The front ground contact of a small unmanned aircraft: a short arm that swings up against rubber when it lands. Measured in mm from the pivot, aft and up:

- It swings in a fork 20.5 wide, on a pressed-in bush of 9 outside diameter.
- The fork's bracket has a flat underside 8 up, from 40 ahead to 116 aft. The arm must stop against it at rest, and again after 9° of swing.
- A rubber block hangs from that face, 70 to 90 aft, 20 wide and 28 high. It should be squeezed by 0.5 at rest.
- Ground contact has to lie 35 to 50 below the pivot.
- Load: 2,600 N upward, sliding on tarmac or short grass.
- Two a year.

I put the lowest point 82 mm behind the pivot, almost under the middle of the rubber at 80 mm. The upward load then goes nearly straight up: 2,600 × 82/80 = 2,665 N into the rubber, and only 65 N of vertical load on the pivot. Sliding adds to both. With a friction coefficient of about 0.5, the ground drags the skid aft with 1,300 N, 41 mm under the pivot. That makes (2,600 × 82 + 1,300 × 41)/80 = 3,330 N into the rubber, and 730 N of vertical load and 1,300 N of drag on the pivot. Together these are 1,490 N, or 8 N/mm² on the bush's 9 × 20 mm, which is little. At full stroke the shoulder takes what the rubber can't.

The pad under the rubber lies 19.5 mm below the pivot, which gives the 0.5 mm squeeze. A heel ahead of the pivot meets the bracket at rest. At the other end a sloping shoulder, from 108 to 116 mm aft, lies flat on the bracket after 9°.

The body is 20 mm wide, as wide as the rubber. It stands on a sole 40 mm wide and 5 mm thick. A large radius rounds the sole's underside, so it slides on tarmac and doesn't catch. The sole's width is for grass, as firm turf bears about 2 N/mm². A blade 6 mm wide would dig in: even with 75 mm of length in the ground it would press with 2,600 / (6 × 75) = 5.8 N/mm². An underside as wide as the body would help little: at 20 mm wide it needs 2,600 / (2 × 20) = 65 mm of length, and has that only 10 mm deep. The sole needs only 33 mm of length, which it has 3 mm deep. It stands out 10 mm on each side of the body, where the turf bends it with 2 × 10²/2 = 100 N mm per mm of length, or 24 N/mm², which is little for 7075-T6. Its lowest point is 41 mm under the pivot.

The skid weighs about 153 g. Narrowing the body to a 6 mm blade above the sole would save 13 g of that, but would leave a slit to mill that is about 8 mm high at most and reaches 17 mm in from the sole's edge.

It is milled from 40 mm 7075-T6 plate on both sides, reamed for the bush and anodised black.

The part in build123d (millimetres):

```python
"""Skid."""

import math
from typing import NamedTuple
from build123d import *

PORT, STARBOARD = SIDES = (1, -1)
GEAR_STROKE = 9
BRACKET_Y = (-40, 116)
BRACKET_FACE = 8
ARM_W = 20
STOPPER_Y = (60, 100)  # sets the pad's length; the skid's rubber covers only 70 to 90 of it
STOPPER_H = 28
STOPPER_SQUEEZE = 0.5
BUSH_D = 9
SOLE_W = 40  # on turf the body's own width would sink 10 mm
PITCH = {2: 0.4, 3: 0.5, 4: 0.7, 5: 0.8, 6: 1, 8: 1.25, 10: 1.5}
X = Vector(1, 0, 0)


def cos(degrees):
    return math.cos(math.radians(degrees))


def tan(degrees):
    return math.tan(math.radians(degrees))


def seat(origin, z_dir, x_dir=None):
    """The place of a part whose own z points along z_dir."""
    return Plane(origin=tuple(origin), x_dir=x_dir, z_dir=z_dir).location


def outline(points, radius=0):
    """A face in XY through (x, y) or (x, y, corner radius)."""
    face = Face(Wire.make_polygon([Vector(p[0], p[1]) for p in points]))
    for p in points:
        if r := p[2] if len(p) > 2 else radius:
            face = face.fillet_2d(r, [face.vertices().sort_by_distance((p[0], p[1], 0))[0]])
    return face if face.normal_at().Z > 0 else -face


def turned(profile):
    """A solid about Z from (radius, z) corners."""
    return Solid.revolve(Plane.XZ * outline(profile), 360, Axis.Z)


class Bore(NamedTuple):
    """A drilled hole. A tapped one has the tap drill's d."""
    at: tuple
    along: tuple
    d: float
    depth: float
    tap: float = 0
    tap_depth: float = 0
    reamed: bool = False
    countersink: float = 0

    def solid(self):
        r, top = self.d / 2, (self.tap or self.d) / 2
        mouth = [(self.countersink / 2, -1), (self.countersink / 2, 0), (r, self.countersink / 2 - r)] if self.countersink else [(top, -1)]
        thread = [(top, self.tap_depth), (r, self.tap_depth)] if self.tap else []
        return seat(self.at, self.along) * turned([(0, -1), *mouth, *thread, (r, self.depth), (0, self.depth + r / tan(59))])

    def thread(self):
        end = Vector(self.at) + Vector(self.along) * self.tap_depth
        return {"male": False, "d": self.tap, "pitch": PITCH.get(self.tap, 1), "from": list(self.at), "to": list(end)}


def drill(bores):
    """Cuts these holes in the part being built."""
    add([bore.solid() for bore in bores], mode=Mode.SUBTRACT)


BUSH_BORE = Bore((ARM_W / 2, 0, 0), (-1, 0, 0), BUSH_D, ARM_W + 1, reamed=True)


def arm_root():
    """From the underside round the pivot, past the stopper's pad. The heel meets the bracket at rest, the shoulder at full stroke."""
    shoulder = [(y, BRACKET_FACE / cos(GEAR_STROKE) - y * tan(GEAR_STROKE)) for y in (BRACKET_Y[1] - 8, BRACKET_Y[1])]
    pad = BRACKET_FACE - STOPPER_H + STOPPER_SQUEEZE
    return [(-9, -8, 5), (-13, BRACKET_FACE), (-4, BRACKET_FACE), (9, 5, 8), (STOPPER_Y[0] - 7, pad, 8), (STOPPER_Y[1] + 6, pad, 5.5), *shoulder]


def skid_relief():
    """Bares the body's sides, and leaves a sole 5 mm thick along the underside."""
    return Plane.YZ * outline([(-20, 20), (-20, -60), (40, -60), (40, -22.3), (78.5, -37.8, 35), (135, -26.2), (135, 20)])


with BuildPart() as part:
    extrude(Plane.YZ * outline([*arm_root(), (121, -14, 3), (112, -36, 10), (78, -43, 40)]), amount=SOLE_W / 2, both=True)
    for s in SIDES:
        extrude(Pos(s * ARM_W / 2, 0) * skid_relief(), amount=ARM_W, dir=X * s, mode=Mode.SUBTRACT)
    drill([BUSH_BORE])

result = part.part
```
